Oil for opening a grab's jaws has to get from the valve block on a hydraulic cylinder to a port near the barrel's far end. This rigid line does it, at 320 bar and up to 60 l/min. It lies behind the check valve, whose overload relief lets the pressure in it rise to 360 bar when a jaw is forced.

Take the cylinder's axis as zero height and the valve block's end face as zero length. The first socket opens at length 0, height 92. The second opens at length 109, height 112, and faces back to the first. Both are 16 mm wide and 5 deep, parallel to the axis, in weldable steel, with an 11 mm bore behind them. The barrel's surface is at height 80. The block and the port are still loose when the line goes in; the three then go on the barrel together, and block and port are welded to it. The line stays on for the cylinder's life and gets knocks and vibration. We build 150 a year.

The sockets set the outside at 16 mm, and their 11 mm bores suggest a wall of 2.5. At the relief's 360 bar that wall carries 36 × 5.5 / 2.5 = 79 MPa on average, so S355 hydraulic tube has ample reserve for knocks. At 60 l/min the oil runs at 10.5 m/s, which is fast, but the line is short.

The ends are 20 mm apart in height and point the same way, so the pipe needs two equal and opposite bends. I bend it cold by 25 degrees at a radius of 32 mm, twice its diameter. Between the bends lies a straight of 33 mm.

A straight of 35 mm at the valve's end and one of 27 at the port let the pipe enter both sockets squarely, 5 mm deep, with room to weld round it on the bench. Both joints must be welded there, before the set goes on the barrel: the pipe is 10 mm longer than the gap between the sockets, and on the barrel no torch gets under its lower end. Over its length it covers 119 mm. Its underside starts 4 mm above the barrel and rises from there.

The model, in build123d:

```python
"""Rod pipe. The origin is the middle of its end in the valve block's socket, at length -5 and height 92; z runs along the cylinder and x points up."""

import math
from build123d import *

def polar(r, angle):
    return r * math.cos(math.radians(angle)), r * math.sin(math.radians(angle))


ROD_PORT = 364
PORT_SEAT = 30
PIPE_H = 92
PIPE_D = 16
PIPE_WALL = 2.5
PIPE_SOCKET = 5
ROD_PIPE_H, PIPE_BEND_R, PIPE_BEND, PIPE_LEAD = 112, 32, 25, 35  # the rod's pipe rises, so that a torch gets round its port
PAD_AT = 200
PAD_L = 80
ROD_PIPE_L = ROD_PORT - PAD_AT - PAD_L / 2 - PORT_SEAT / 2 + 2 * PIPE_SOCKET
PIPE_COS, PIPE_SIN = polar(1, PIPE_BEND)
PIPE_SLOPE_L = (ROD_PIPE_H - PIPE_H - 2 * PIPE_BEND_R * (1 - PIPE_COS)) / PIPE_SIN
PIPE_TAIL = ROD_PIPE_L - PIPE_LEAD - 2 * PIPE_BEND_R * PIPE_SIN - PIPE_SLOPE_L * PIPE_COS

with BuildPart() as part:
    with BuildLine(Plane.XZ) as path:
        lead = Line((0, 0), (0, PIPE_LEAD))
        rise = JernArc(lead @ 1, lead % 1, PIPE_BEND_R, -PIPE_BEND)
        slope = Line(rise @ 1, rise @ 1 + rise % 1 * PIPE_SLOPE_L)
        level = JernArc(slope @ 1, slope % 1, PIPE_BEND_R, PIPE_BEND)
        Line(level @ 1, level @ 1 + level % 1 * PIPE_TAIL)
    with BuildSketch():
        Circle(PIPE_D / 2)
        Circle(PIPE_D / 2 - PIPE_WALL, mode=Mode.SUBTRACT)
    sweep(path=path.line)

result = part.part
```
